Five push keys work the lift, light, fan and timer of a rangehood. Design the key; all five are the same, so 10,000 a year are needed.

Heights are from the circuit board's face. Each key sits on a switch with a 3.8 mm square head, whose top is at 7.3 mm. Under the head is a round collar, 6.8 mm across, up to 4.3 mm. The switch moves 0.3 mm at 2.6 N. The front panel is 1 mm steel with its back at 8 mm, and has a 24.7 mm hole centred on the switch. The next key is 33 mm away.

The key must be easy to find by touch, must never rub on the panel, and cannot be pulled out through it. Expect wet, greasy fingers and kitchen cleaners. It goes on by hand, without glue.

It is a shallow cap, moulded in white polycarbonate. At 23.5 mm across it has 0.6 mm of play in the hole. It stands 1.5 mm proud, enough to feel, and its edge is rounded by 0.6 mm.

A flange of 26.5 mm behind the panel keeps it from being pulled out. It lies 0.6 mm below the panel's back, so the key floats on its switch alone.

A central stem has a square socket, 4.1 mm wide, over the 3.8 mm head. Four small ribs in it reach 0.05 mm into the head on each side. They crush as the key is pressed on, and so grip without glue. But they overlap the head by only 0.1 mm across, which an ordinary moulding tolerance of ±0.1 mm can use up, and a loose key could slide forward and rub on the panel. The 3.7 mm between opposite ribs must therefore be held to ±0.05 mm, and the fit tried on the bought switches. The stem ends at 4.8 mm, clear of the switch's collar.

The skirt is about 1.5 mm thick and the top 1.8 mm, which is even enough. But the stem's wall is 2 mm thick where it joins the top. To avoid a sink mark on the visible face it should be no more than about 60% of the top, or 1.1 mm. Before the mould is made, the stem must become a square tube, 6.1 mm outside with 1 mm walls, hollow up to the top, with a cross of 1 mm webs above 7.3 mm to bear on the switch's head. Resistance to cleaners should be tested.

The model, in CadQuery:

```python
"""Key."""

import cadquery as cq

T = 1  # thickness of the front panel
KEY_D = 23.5
KEY_PROUD = 1.5
KEY_PLAY = 0.6
BOSS_L = 8
TACT_H = 7.3
TACT_HEAD = 3.8
KEY_FLANGE_D, KEY_FLANGE_Z = KEY_D + 3, BOSS_L - KEY_PLAY - 1.3  # keeps the key behind the panel

r, top, flange, wall = KEY_D / 2, BOSS_L + T + KEY_PROUD, BOSS_L - KEY_PLAY, 1.8
key = (
    cq.Workplane("XZ")
    .polyline([(0, TACT_H - 2.5), (3.6, TACT_H - 2.5), (3.7, top - wall), (r - 1.6, top - wall), (r - 1.5, KEY_FLANGE_Z),
               (KEY_FLANGE_D / 2, KEY_FLANGE_Z), (KEY_FLANGE_D / 2, flange), (r, flange), (r - 0.05, top), (0, top)])
    .close()
    .revolve(360, (0, 0), (0, 1))
    .faces(">Z").edges().fillet(0.6)
)

head = cq.Workplane("XY", origin=(0, 0, TACT_H))
key = key.cut(head.rect(TACT_HEAD + 0.3, TACT_HEAD + 0.3).extrude(-3))
key = key.cut(head.circle(1.7).extrude(top - wall - TACT_H))
# crush ribs grip the switch's square head
key = key.union(head.polarArray(TACT_HEAD / 2 + 0.55, 0, 360, 4).circle(0.6).extrude(-2.5))

result = key
```
